This plate rides on top of a lifting column and carries what belongs to the lift's head. Datum: the column's axis.

Below, a cap 177 mm square, its corners rounded to 14.5 mm and so 238 mm from corner to corner, bears on it, with a 114.95 mm spigot coming up through. Above sits a slewing ring 240 mm across. Eight M8 screws on a 139 mm circle clamp ring, plate and cap together; the spigot's length asks for 13 mm between the two bearing faces. A bellows flange, 440 mm across, hangs underneath on six M4 screws on a 426 mm circle, at 30, 90, 150 degrees and so on. Three upright guides for lock pins, 24 mm across, pass through at (-210, -210), (210, 210) and (-84, -220).

A swivel stop on its top can push sideways with 3.6 kN at 190 mm radius. The ring must lie flat or it will bind. Twelve a year.

The load itself goes straight from ring to cap through the middle; the rest of the plate only carries guides, stops and bellows. One flat plate of 15 mm S235 covers it all, laser-cut to 460 x 490 mm. The 460 mm leaves 10 mm beyond the bellows flange, and the longer side gives the pin guide at 220 mm some 13 mm of edge.

Guides and stops are welded on, and that warps a plate. So afterwards I mill a round seat, 242 mm across and 1 mm deep, into each face. This leaves the 13 mm asked for, and the slewing ring lies on a true surface.

The centre bore is 115.3 mm, loose on the spigot, since the spigot also centres the ring. The ring's screws get 9 mm holes and the bellows screws 4.5 mm. The guide holes are 24.2 mm, so the guides drop in before welding.

The model, in FreeCAD:

```python
"""Head plate."""

import math
import FreeCAD as App
import Part
from FreeCAD import Vector

SLEW_BORE = 115
SLEW_D = 240
SLEW_INNER_SCREWS = 139
HEAD = (460, 490, 15)
FACED, FACED_D = 1, SLEW_D + 2  # milled off each face after welding, where the slewing ring and the column's cap bear
CLAMP_SCREWS = 426
LOCK_PINS = [(-210, -210), (210, 210)]
SWIVEL_PIN = (-84, -220)
PIN_GUIDE = (24, 28)
CLEAR = {3: 3.4, 4: 4.5, 5: 5.5, 6: 6.6, 8: 9, 10: 11, 12: 13.5, 16: 17.5}  # clearance holes, ISO 273


def circle_of(d, count, first=0):
    return [(d / 2 * math.cos(a), d / 2 * math.sin(a)) for a in (math.radians(first + 360 * k / count) for k in range(count))]


def holes(shape, d, z0, z1, at=((0, 0),)):
    return shape.cut([Part.makeCylinder(d / 2, z1 - z0, Vector(x, y, z0)) for x, y in at])


def slab(w, h, t, r):
    """A plate with round corners, centred on the origin."""
    box = Part.makeBox(w, h, t, Vector(-w / 2, -h / 2, 0))
    return box.makeFillet(r, [e for e in box.Edges if abs(e.BoundBox.ZLength - t) < 0.01])


CLAMP_HOLES = circle_of(CLAMP_SCREWS, 6, 30)
PIN_SPOTS = LOCK_PINS + [SWIVEL_PIN]

plate = slab(HEAD[0], HEAD[1], HEAD[2], 8)
plate = holes(plate, SLEW_BORE + 0.3, 0, HEAD[2])
plate = holes(plate, CLEAR[8], 0, HEAD[2], circle_of(SLEW_INNER_SCREWS, 8))
plate = holes(plate, CLEAR[4], 0, HEAD[2], CLAMP_HOLES)
plate = holes(plate, PIN_GUIDE[0] + 0.2, 0, HEAD[2], PIN_SPOTS)
for z in (0, HEAD[2] - FACED):
    plate = holes(plate, FACED_D, z, z + FACED)

result = plate.removeSplitter()
Part.show(result)
```
